Needed: 150,000 a year of the last gear in a vacuum robot's roller drive, which turns the roller at about 1,170 rpm with 0.05 N m, and 0.2 N m at peak. Along its axis, with z = 0 at the gearbox's mounting face and z pointing away from the roller, it runs in a ball bearing of 10 x 19 x 5 mm between z = -3 and 2 and in a plain 5.2 mm bore in the cover between 11.6 and 13.6; it meshes with a PA6 gear of 19 teeth, module 0.8 and 20 degrees, 19.2 mm away, whose teeth span 2.2 to 7.8, inside a housing of 13.1 mm radius. A larger wheel on that PA6 gear, 16 mm in radius, turns between 7.8 and 11.4 and comes within 3.2 mm of this gear's axis. The roller has a hexagonal socket, 8.25 mm across flats and 8.5 deep, with its mouth at z = -4.7, and the owner pushes it on without seeing it.

A centre distance of 19.2 mm at module 0.8 makes 48 teeth in all, so this gear has 29. Acetal runs well against PA6 and can be moulded with gear, shaft and coupling in one piece, which saves joints in the torque path.

The teeth are 5 mm wide, within the mating gear's width. At peak they carry 200 / 11.6 = 17 N, or about 17 / (5 x 0.8 x 0.35) = 12 MPa in bending, which is modest for acetal.

The bearing seat is 10.09 mm across, for a press fit, with a small shoulder against the inner ring. A journal at the far end, 5 mm thick at its root, passes the mating gear's larger wheel with 0.7 mm to spare and reaches into the cover. Its draft leaves it 4.9 mm thick there, with 0.3 mm of play in the bore, so it only keeps the gear from tilting by more than about 0.7 degrees. The ball bearing carries the gear, which is a light load with 17 N only 5.4 mm from its middle.

Toward the roller the shaft ends in a hexagon of 8 mm that enters the socket by 4.5 mm. Its tip is coned over 1.2 mm, so that it finds the socket by feel. A 4.2 mm core from this end and a ring-shaped recess beside the teeth keep thick sections from sinking as they cool.

The model, in FreeCAD:

```python
"""Roller drive gear."""

import math
import FreeCAD as App
import Part
from FreeCAD import Vector

THIN = 2
ROLLER_TRAIN = (11, 52, 0.6), (19, 29, 0.8)
BACKLASH = 0.16  # of the module
CORE_Y = 69.2
HOOD_Y = 75.9
CASE_T = 13.6
ROLLER_HEX = 8
ROLLER_HEX_L = 4.5
HEX_LEAD = 1.2


def polar(r, angle, z=0):
    return Vector(r * math.cos(math.radians(angle)), r * math.sin(math.radians(angle)), z)


def disc(d, z0, z1, draft=0):
    """A round prism from z0 up to z1; a positive draft narrows it on the way."""
    if draft:
        return Part.makeCone(d / 2, d / 2 - (z1 - z0) * math.tan(math.radians(draft)), z1 - z0, Vector(0, 0, z0))
    return Part.makeCylinder(d / 2, z1 - z0, Vector(0, 0, z0))


def hexagon(flats, z):
    """The corners, with the first one repeated at the end."""
    corners = [polar(flats / math.sqrt(3), 60 * k, z) for k in range(6)]
    return corners + corners[:1]


def tooth_form(stage, pinion):
    """Count, module, profile shift and tip radius."""
    count, module = stage[0 if pinion else 1], stage[2]
    shift = (0.35 if stage[0] < 17 else 0) * (1 if pinion else -1)
    return count, module, shift, (count / 2 + shift + (0.85 if shift > 0 else 1)) * module


def teeth(stage, pinion):
    """Involute teeth of 20 degrees. A pinion has a tooth toward -x, its wheel a gap toward +x."""
    (count, module, shift, tip), alpha = tooth_form(stage, pinion), math.radians(20)
    base, root = count * module / 2 * math.cos(alpha), (count / 2 + shift - 1.25) * module

    def half(r):
        roll = math.acos(base / max(r, base))
        return math.degrees((math.pi / 2 + 2 * shift * math.tan(alpha) - BACKLASH / 2) / count + math.tan(alpha) - alpha - math.tan(roll) + roll)

    start, edges = max(base, root), []
    radii = start, (start + tip) / 2, tip
    for k in range(count):
        mid = (180 if pinion else 180 / count) + k * 360 / count
        rise = [polar(r, mid - half(r)) for r in radii]
        fall = [polar(r, mid + half(r)) for r in reversed(radii)]
        foot = polar(root, mid + half(root))
        if root < base:
            edges.append(Part.LineSegment(polar(root, mid - half(root)), rise[0]).toShape())
        edges.append(Part.Arc(*rise).toShape())
        edges.append(Part.LineSegment(rise[-1], fall[0]).toShape())
        edges.append(Part.Arc(*fall).toShape())
        if root < base:
            edges.append(Part.LineSegment(fall[-1], foot).toShape())
        edges.append(Part.LineSegment(foot, polar(root, mid + 360 / count - half(root))).toShape())
    return Part.Face(Part.Wire(edges))


ROLLER_HEX_TIP = CORE_Y + THIN - HOOD_Y - ROLLER_HEX_L

wheel = teeth(ROLLER_TRAIN[1], False).extrude(Vector(0, 0, 5))
wheel.translate(Vector(0, 0, 2.4))
wheel = wheel.cut(disc(17, 4.8, 7.4).cut(disc(7.4, 4.8, 7.4)))

shoulder = disc(12.5, 2, 2.4)
seat = disc(10.09, -4.3, 2)  # seat of bearing 6800

r, tip = ROLLER_HEX / math.sqrt(3), ROLLER_HEX_TIP
low = hexagon(ROLLER_HEX - 2 * (-4.3 - tip) * math.tan(math.radians(0.55)), tip)
high = hexagon(ROLLER_HEX, -4.3)
faces = [Part.Face(Part.makePolygon(low)), Part.Face(Part.makePolygon(high))]
for k in range(6):
    faces.append(Part.Face(Part.makePolygon([low[k], low[k + 1], high[k + 1], high[k], low[k]])))
drive = Part.makeSolid(Part.makeShell(faces))
drive = drive.common(Part.makeCone(r - HEX_LEAD, 2 * r, r + HEX_LEAD, Vector(0, 0, tip)))  # coned, to find the socket

boss = disc(5, 7.4, CASE_T - 0.2, 0.55)

gear = wheel.multiFuse([shoulder, seat, drive, boss])
gear = gear.cut(disc(4.2, tip, 5.4, 1))

result = gear.removeSplitter()
Part.show(result)
```
